This pulley turns a gearbox's torque into belt pull: 2,500 N from no more than 90 N m, of which about 3.6 N m goes into friction. Along its axis from the lower bearing's outer face, two bearings of 60 mm bore and 18 mm width cover 0 to 18 and 100 to 118 mm, the middle of an S8M belt 50 mm wide lies at 47 mm, and a loose 3 mm flange sits at each side of the teeth, the lower one against its bearing. The gearbox's expanding hub grips a 32 mm bore, the belt's two legs pull sideways with up to 6.9 kN at 1,111 rpm, and the yearly need is 250.

The torque limit and the bearings leave one tooth count. With 27 teeth of 8 mm, full thrust needs 2,500 x 0.216 / 2π = 85.9 N m, and friction still fits under 90. With 28 it needs 89.1, and friction no longer fits. With 26 the groove floor would fall to a radius of 29.6 mm, below the 30 mm journals, and the cutter would score them.

Shaft and teeth are one piece of 303 stainless, turned and then grooved. Journals and bore are ground in one holding so that they share an axis. They stay bare, and stainless needs no coating there.

The journals are 60.02 mm for a press fit. The toothed length of 52 mm gives the belt 1 mm a side. The wall is 14 mm, and the belt's pull bends it to only about 8 MPa. The shaft is 122 mm long, 2 mm proud of each bearing.

The part in build123d (millimetres):

```python
"""Pulley. Hollow shaft and pulley in one; the gearbox's expanding hub grips the bore.

z = 0 is the shaft's lower end, 2 mm below the lower bearing's outer face.
"""

import math
from build123d import *

PROFILE_H = 118
LEAD_IN = 0.5
BELT_PITCH, TEETH = 8, 27
FEED = BELT_PITCH * TEETH
BELT_Z = 61
CORD_OFFSET = 0.69
PITCH_R = FEED / math.tau
SHAFT_D, SHAFT_BORE, SHAFT_PROUD, SHAFT_EDGE, SHAFT_PRESS = 60, 32, 2, 1, 0.02
MAIN_BEARING = (SHAFT_D, 95, 18, 71, 84)  # 6012: bore, outside, width, inner and outer ring's shoulders
TEETH_W, S8M_WIDTH, S8M_DEPTH, S8M_FLANK_R, S8M_TIP_R = 52, 5.2, 2.83, 5.3, 0.75  # the S8M groove of ISO 13050
S8M_ROOT_R = 1.5  # a flat floor, and the ball mill's radius in its corners
FLANGE_T = 3
HEAD_PLATE_Z = 5
HEAD_PLATE_T = 15
HEAD_PLATE_TOP = HEAD_PLATE_Z + HEAD_PLATE_T
BEARING_SUNK = 6
HOUSING_Z = BELT_Z - TEETH_W / 2 - FLANGE_T - MAIN_BEARING[2]
BEARING_TOP = PROFILE_H + HEAD_PLATE_TOP - BEARING_SUNK
SHAFT_L = BEARING_TOP - HOUSING_Z + 2 * SHAFT_PROUD
TEETH_Z = SHAFT_PROUD + MAIN_BEARING[2] + FLANGE_T


def turned(side):
    """A body of revolution about Z from its half section (r, z)."""
    with BuildPart(mode=Mode.PRIVATE) as body:
        with BuildSketch(Plane.XZ):
            Polygon(*side, align=None)
        revolve(axis=Axis.Z)
    return body.part


def ring_side(bore, outside, length, edge=LEAD_IN):
    a, b = bore / 2, outside / 2
    return [(a + edge, 0), (b - edge, 0), (b, edge), (b, length - edge), (b - edge, length), (a + edge, length), (a, length - edge), (a, edge)]


TIP_R = PITCH_R - CORD_OFFSET
ROOT_R = TIP_R - S8M_DEPTH


def toothed_section():
    """A groove is centred on +x. Its flanks are arcs about points on the pitch line, and the belt's tooth seats on its floor."""
    with BuildSketch(mode=Mode.PRIVATE) as groove:
        with Locations((ROOT_R, 0)):
            Rectangle(PITCH_R - ROOT_R, BELT_PITCH, align=(Align.MIN, Align.CENTER))
        for s in (-1, 1):
            with Locations((PITCH_R, s * (S8M_FLANK_R - S8M_WIDTH / 2))):
                Circle(S8M_FLANK_R, mode=Mode.INTERSECT)
        fillet(groove.vertices().group_by(Axis.X)[0], S8M_ROOT_R)
    with BuildSketch(mode=Mode.PRIVATE) as section:
        Circle(TIP_R)
        with PolarLocations(0, TEETH):
            add(groove.sketch, mode=Mode.SUBTRACT)
        fillet(section.vertices().filter_by(lambda v: math.isclose(math.hypot(v.X, v.Y), TIP_R)), S8M_TIP_R)
    return section.sketch


with BuildPart() as pulley:
    add(turned(ring_side(SHAFT_BORE, SHAFT_D + SHAFT_PRESS, SHAFT_L, SHAFT_EDGE)))
    with BuildSketch(Plane.XY.offset(TEETH_Z)):
        add(toothed_section())
        Circle(SHAFT_BORE / 2, mode=Mode.SUBTRACT)
    extrude(amount=TEETH_W)

result = pulley.part
```
